Front of a 380 V socket box, 20,000 a year. Datum: box centre seen from the plug side; depths from the outer face.

- It closes a rim opening of 90 × 50 mm, flush. The top wall has a gap 33.2 mm wide, filled by a neck only from 11.5 mm deep.
- GB 1002 outlet at (−27, −3), blades 6.4 × 1.5 mm: earth 10.3 above, the others 7.9 out, 30° below level, square to their radius. GB 1003 outlet at (25, −3), blades 8.1 × 1.8 mm: upright at 7.5 above and ±8.75 across, lying flat at 10 below.
- Contact tips lie 10 mm deep, in wells 7 mm across the blade's thickness and 10.6 mm along its width, whose walls end 2.2 mm deep, and must not lift when a plug is pulled.
- Four fuse holders, 23 × 9.4 mm, tops 10 mm deep, at x = −1, heights 11, 1, −9, −19. Fuses come out through the face in drawers with lids 21 × 7.3 mm; fingers must not get in.
- Screws, 2.9 × 9.5 mm with 5.5 mm heads, at (±39.5, ±19.5) clamp a plate 22.5 mm deep.

Air inside may reach 90 °C.

Polycarbonate V0 stands the heat and the knocks of plugs. The plate is 2 mm thick and 89.6 × 49.6 mm, 0.2 mm clear of the rim all round. A tongue runs back along its top edge and closes the gap in front of the neck.

Blade slots exceed the blades by 0.5 mm in thickness and 0.8 to 0.9 mm in width, and flare outward. Beside each slot two keepers reach in 7.9 mm, to just above the contact's tips, so a pulled plug cannot drag the contact out.

Each fuse has a shaft 21.4 × 7.7 mm. That passes the drawer's lid with 0.2 mm to spare all round, and the 20 mm fuse lying flat, but is well under a 12 mm test finger. The shafts' walls end 0.2 mm above the holders and keep them down.

Short screws have to reach a plate 22.5 mm deep, so they sink into four tubes with a 1.5 mm floor. The tubes press on the plate and clamp it. All of this opens along the mould's pull.

The model, in CadQuery:

```python
"""Face plate. The origin is the middle of the box, also in depth: the outer face lies at y = 16.5, and plugs enter toward -Y.
Seen from the plug's side, +X points left and +Z up."""

import math
import cadquery as cq

DRAFT, CORE_DRAFT = 1, 0.6
CARRIER_Y = 5
NECK_L = 32
SCREW_HOLE = 3.2
HEAD_ROOM = 6
BOX_L = 94
BOX_W = 33
BOX_H = 54
BOX_R = 4
BOX_WALL = 2
FACE_SCREW = (39.5, 19.5)
FACE_PLAY = 0.2
TUBE_WALL = 1.3
TUBE_FLOOR = 1.5
FACE_Y = BOX_W / 2 - BOX_WALL
CORNERS = [(x * FACE_SCREW[0], z * FACE_SCREW[1]) for z in (1, -1) for x in (-1, 1)]
SINGLE_X, THREE_X, OUTLET_Z, SPLAY, BLADE_R = -27, 25, -3, 30, 7.9
SPLAY_X, SPLAY_Z = BLADE_R * math.cos(math.radians(SPLAY)), -BLADE_R * math.sin(math.radians(SPLAY))
SINGLE = {"E1": (0, 10.3, 0), "L": (SPLAY_X, SPLAY_Z, 180 - SPLAY), "N": (-SPLAY_X, SPLAY_Z, SPLAY)}
THREE = {"E3": (0, 7.5, 0), "L1": (-8.75, 0, 0), "L2": (0, -10, 90), "L3": (8.75, 0, 0)}  # GB 1003, 440 V 16 A
SINGLE_SLOT, THREE_SLOT = (2, 7.3), (2.3, 8.9)
BLADES = {name: (middle + u, OUTLET_Z + v, turn)
          for middle, outlet in ((SINGLE_X, SINGLE), (THREE_X, THREE)) for name, (u, v, turn) in outlet.items()}
WELL_FLOOR = -6
KEEPER = (1.3, 7, 7.9)
FACE_SEAT = WELL_FLOOR + TUBE_FLOOR
FUSE_X = (SINGLE_X + THREE_X) / 2
FUSE_TOP = 11
FUSE_PITCH = 10
FUSES = {name: (FUSE_X, FUSE_TOP - n * FUSE_PITCH) for n, name in enumerate(("L", "L1", "L3", "L2"))}
HOLDER = (23, 9.4, 12.5)
FUSE_WAY, SHAFT_END = (21.4, 7.7), WELL_FLOOR + HOLDER[2] + FACE_PLAY  # each fuse is drawn through the face, by a shaft narrower than a finger


def frontward(y):
    """Workplane at y that looks into the box, toward -Y."""
    return cq.Workplane("XZ", origin=(0, y, 0))


def pair(x, z):
    return [(-x, z), (x, z)]


def at_blade(name, y):
    """Frontward workplane on a blade, whose place is given as seen from the plug's side."""
    x, z, turn = BLADES[name]
    return frontward(y).transformed(offset=(-x, z, 0), rotate=(0, 0, -turn))


def flared(size, depth, draft):
    """Size of an opening at its wide end."""
    return [side + 2 * depth * math.tan(math.radians(draft)) for side in size]


def bores(y, places, diameter, depth):
    """Tapered pins that run from y into the box, for the tubes and for their cored holes."""
    return frontward(y).pushPoints(places).circle(diameter / 2).extrude(depth, taper=CORE_DRAFT)


edge = BOX_WALL + FACE_PLAY
plate = (
    frontward(BOX_W / 2)
    .rect(BOX_L - 2 * edge, BOX_H - 2 * edge)
    .extrude(BOX_WALL)
    .edges("|Y")
    .fillet(BOX_R - edge)
)

# tongue that closes the gap in front of the neck
tongue_h = edge + FACE_PLAY
plate = plate.union(
    frontward(BOX_W / 2)
    .center(0, BOX_H / 2 - tongue_h / 2)
    .rect(NECK_L + 4 * FACE_PLAY, tongue_h)
    .extrude(BOX_W / 2 - CARRIER_Y - FACE_PLAY, taper=DRAFT)
)

# tubes that sink the screws and clamp the plate beneath
plate = plate.union(bores(FACE_Y, CORNERS, HEAD_ROOM + 2 * (TUBE_WALL + FACE_PLAY), FACE_Y - WELL_FLOOR))

# keepers hold each contact down in its well
for name in BLADES:
    plate = plate.union(
        at_blade(name, FACE_Y)
        .pushPoints(pair(THREE_SLOT[0] / 2 + KEEPER[0] / 2, 0))
        .rect(*KEEPER[:2])
        .extrude(KEEPER[2], taper=CORE_DRAFT)
    )

# the shafts' walls keep the fuse holders down
fuse_span = (len(FUSES) - 1) * FUSE_PITCH
plate = plate.union(
    frontward(FACE_Y)
    .center(-FUSE_X, FUSE_TOP - fuse_span / 2)
    .rect(FUSE_WAY[0] + 2 * TUBE_WALL, FUSE_WAY[1] + 2 * TUBE_WALL + fuse_span)
    .extrude(FACE_Y - SHAFT_END, taper=CORE_DRAFT)
)

# blade slots, which flare toward the plug
for outlet, slot in ((SINGLE, SINGLE_SLOT), (THREE, THREE_SLOT)):
    for name in outlet:
        plate = plate.cut(
            at_blade(name, BOX_W / 2)
            .rect(*flared(slot, BOX_WALL, 3 * DRAFT))
            .extrude(BOX_WALL, taper=3 * DRAFT)
        )

# shafts for the fuses
shaft_l = BOX_W / 2 - SHAFT_END
plate = plate.cut(
    frontward(BOX_W / 2)
    .pushPoints([(-x, z) for x, z in FUSES.values()])
    .rect(*flared(FUSE_WAY, shaft_l, CORE_DRAFT))
    .extrude(shaft_l, taper=CORE_DRAFT)
)

# counterbores and screw holes
plate = plate.cut(bores(BOX_W / 2, CORNERS, HEAD_ROOM + 2 * FACE_PLAY, BOX_W / 2 - FACE_SEAT))
plate = plate.cut(frontward(BOX_W / 2).pushPoints(CORNERS).circle(SCREW_HOLE / 2).extrude(BOX_W))

result = plate
```
